- Job: the part the hand holds on a cooking pot and on its lid. One shape has to serve both, 400,000 a year.
- It goes round a flat steel U, 3 mm thick and 13.9 mm wide. Datum: pot axis, handle along y. The bar is centred at y = 168, the arms at x = ±47.2, and two 4.8 mm holes go through the bar at x = ±38.
- On the pot, the arms are flat only beyond y = 127.
- With the lid on, the two steel Us lie one above the other, mid-planes 15.7 mm apart. The grips must stay at least 2 mm apart, so the lid can seat.
- Fingers hold the lower grip from below while the thumb presses on the upper one. Fingers need 30 mm to the pot wall at 123 mm radius.
- 100 N on either handle; 200 °C oven; dishwasher; bare hands after boiling.

Silicone stands 200 °C and conducts only about 0.2 W/m·K, so I mould it straight onto the steel. It flows through the two holes and locks itself there.

At 12.5 mm thick it covers the middle of each flat face by 4.75 mm and leaves 3.2 mm between the stacked grips. At 19 mm wide it covers the sides by 2.5 mm and leaves 35 mm to the pot wall.

The two faces differ. The one for the hand is crowned; the one that faces the other grip is bevelled, 6 mm in from each side. The same piece is turned over for the pot, so the crown always meets the fingers or thumb.

An upright band about 5 mm high runs round the side, with the mould's parting line in the steel's mid-plane, so nothing is undercut. The ends are square and stop at y = 135.5, where the mould shuts on flat, bare strip. The outer corners are cut at 45°.

The part in CadQuery (millimetres):

```python
"""Grip."""

from math import cos, pi, radians, sin, tan
import cadquery as cq

BORE = 240  # the 24 cm cookware size
WALL = 3  # carries the handles although the bake leaves it soft
POT_R = BORE / 2 + WALL
CORE_T = 3
CORE_CORNER_R = 3
KEY_D, KEY_X = 4.8, 38  # holes that key the grip, near the bar's ends where it bends least
LEG_ANGLE = 22  # each side of the handle's middle
LEG_W = 15
LEG_FACE_R = POT_R + CORE_T  # the legs are cupped, and lie on the wall over their whole width
ARM_X = LEG_FACE_R * sin(radians(LEG_ANGLE))
ARM_W = LEG_W * cos(radians(LEG_ANGLE))
TAB_END = 72  # from the pot's axis
GRIP_START, GRIP_REACH = 135.5, 177.5  # from the pot's axis
GRIP_W, GRIP_T = 19, 12.5
GRIP_SIDE = 6  # height of the upright band before its edges are rounded
GRIP_CORNER = 6  # cut off at 45 degrees
GRIP_BEVEL, GRIP_CROWN = 6, 8  # how far each runs in from the side
GRIP_CORNER_R, GRIP_EDGE_R = 1.5, 1.2
BAR_Y = GRIP_REACH - GRIP_W / 2
KEY_SPOTS = [(x, BAR_Y) for x in (-KEY_X, KEY_X)]


def u_corners(width, start):
    """The right half of a U of this width on the handle's centre line, from the bar's front round to its back."""
    half = width / 2
    cut = GRIP_CORNER - (GRIP_W / 2 - half) * (1 - tan(pi / 8))
    return [(ARM_X + half - cut, BAR_Y + half), (ARM_X + half, BAR_Y + half - cut), (ARM_X + half, start),
            (ARM_X - half, start), (ARM_X - half, BAR_Y - half)]


def u_outline(width, start, corner_r):
    right = u_corners(width, start)
    points = [(-x, y) for x, y in right] + right[::-1]
    return (
        cq.Sketch()
        .polygon(points + points[:1])
        .vertices()
        .filter(lambda v: abs(v.Y - GRIP_START) > 1)  # a grip's ends stay square
        .fillet(corner_r)
        .reset()
    )


def core_outline():
    """The U that both cores share."""
    return (
        u_outline(ARM_W, TAB_END, CORE_CORNER_R)
        .push(KEY_SPOTS)
        .circle(KEY_D / 2, mode="s")
        .reset()
    )


def core_plate():
    return cq.Workplane("XY").placeSketch(core_outline()).extrude(CORE_T / 2, both=True)


def grip_form():
    """Crowned on the side that the hand takes (+z), bevelled on the side that faces the other grip."""
    def level(z, inset):
        outline = u_outline(GRIP_W - 2 * inset, GRIP_START, GRIP_CORNER_R)
        return outline.moved(cq.Location(cq.Vector(0, 0, z)))

    def is_crease(edge):
        center = edge.Center()
        return edge.BoundingBox().zlen < 0.1 and center.y > GRIP_START + 1 and center.z < GRIP_T / 2 - 1

    rise = (GRIP_T - GRIP_SIDE) / 2
    bevelled = (
        cq.Workplane("XY")
        .placeSketch(level(-GRIP_T / 2, GRIP_BEVEL), level(-GRIP_SIDE / 2, 0), level(GRIP_SIDE / 2, 0))
        .loft(ruled=True)
    )
    crowned = (
        cq.Workplane("XY")
        .placeSketch(level(GRIP_SIDE / 2, 0), level(GRIP_T / 2 - rise / 3, GRIP_CROWN / 2), level(GRIP_T / 2, GRIP_CROWN))
        .loft()
    )
    return bevelled.union(crowned).edges().filter(is_crease).fillet(GRIP_EDGE_R)


result = grip_form().cut(core_plate())
```
